Needed: the low cross member at the tail of a 1,000 kg delivery robot's welded steel frame. Measure sideways from its middle.

- Two 40 mm square posts, 338 mm long, come down onto it from the frame's main rails at 110 mm each side. They alone hold it.
- A bracket for the rear axle's side link is welded to its front face at 300 mm on the right, and is 40 mm wide. The link's eye is 52 mm ahead of the posts' axes and 20 mm below their ends.
- The link pushes or pulls with 2.5 kN, almost along the member; a fifth of that acts fore and aft.
- A towing tongue is welded under the middle, for a 3 kN pull.
- Two liner brackets, 216 mm long and centred at 330 mm each side, lie on top. Each needs at least 100 mm of weld.
- The bumper's feet are fixed underneath at 280 mm each side with 4.8 mm tapping screws.
- Road spray and salt. Output is 200 a year.

Everything here but the bumper's feet is welded to a flat face, so I use square box tube in S235, 40 x 40 x 2 mm, sawn square. It matches the posts, and its axis lies level with the link's eye, so the link doesn't twist it.

The side link sets the wall. At the post's face its force has two levers: 2.4 kN x 52 mm, and 0.5 kN x 170 mm. Together they make about 210 N m. The tube's section modulus is about 3,470 mm³, which gives 60 MPa, and the force along the tube adds about 8. Between the posts it is worse, as they alone keep the tube from moving sideways, and each bends under half of the 2.4 kN. Their bend reverses about halfway up, 189 mm above the tube's axis, so each puts 1.2 kN x 189 mm, or about 230 N m, into the tube. At the post's inner face about 190 N m of that is left, which adds 55 MPa. The post takes part of the first bend by twisting, so the tube's corner there sees at most about 120 MPa in all, half of S235's yield of 235 MPa. Towing gives 3,000 x 220 / 4 = 165 N m between the posts, or 48 MPa, and doesn't come at the same time.

The length is 700 mm. The right end runs 30 mm past the link's bracket, and each end leaves 128 mm under a liner bracket for its weld. The only holes are two 3.8 mm pilots in the lower wall for the bumper's screws, drilled in a jig. The frame is coated once it is welded, but the coating hardly reaches the tube's inside, and through open ends salt spray would rust the 2 mm wall from within. So after coating the inside is sprayed with cavity wax from both ends, and a push-in plug for 40 x 40 x 2 mm tube then closes each end. The drawing calls for both.

The part in build123d (millimetres):

```python
"""Lower end beam."""

import functools
from build123d import *

TUBE, TUBE_WALL, HEAVY_WALL, TUBE_R = 40, 2, 3, 4
END_BEAM_Y = 350
PILOT = 3.8
BUMPER_FOOT_Y = 280
once = functools.cache
BOTH = (-1, 1)
X, Y, Z = Vector(1, 0, 0), Vector(0, 1, 0), Vector(0, 0, 1)
CUT = Mode.SUBTRACT
STEEL = "mild steel S235"
BLACK = "#191b1d paint"
PIECES, MAKERS = {}, {}


def listed(name, entry):
    def register(function):
        PIECES[name], MAKERS[name] = entry, once(function)
        return MAKERS[name]
    return register


def made(name, material, finish, **more):
    """Enters a piece that the shop makes in the list of pieces."""
    return listed(name, {"folder": name.lower().replace(" ", "_").replace("-", "_"), "material": material, "finish": finish, **more})


def rod(d, start, end):
    """A cylinder from point to point."""
    way = Vector(end) - Vector(start)
    return Solid.make_cylinder(d / 2, way.length, Plane(start, z_dir=way))


def box_tube(length, holes=(), width=TUBE, height=TUBE, wall=TUBE_WALL):
    """Box tube along x about its middle. holes: (x, diameter, side), with side a direction for one wall, or "y" or "z" for both."""
    radius = min(TUBE_R, 2 * wall) if wall < HEAVY_WALL else 2 * wall
    with BuildPart() as tube:
        with BuildSketch(Plane.YZ):
            RectangleRounded(width, height, radius)
            RectangleRounded(width - 2 * wall, height - 2 * wall, radius - wall, mode=CUT)
        extrude(amount=length / 2, both=True)
        for x, d, side in holes:
            way = {"y": Y, "z": Z}[side] if isinstance(side, str) else side
            add(rod(d, X * x - way * height * isinstance(side, str), X * x + way * height), mode=CUT)
    return tube.part


@made("Lower end beam", STEEL, BLACK)
def make_lower_end_beam():
    """After coating, its inside is waxed and a bought plug is pushed into each end."""
    return box_tube(2 * END_BEAM_Y, [(side * BUMPER_FOOT_Y, PILOT, -Z) for side in BOTH])


result = make_lower_end_beam()
```
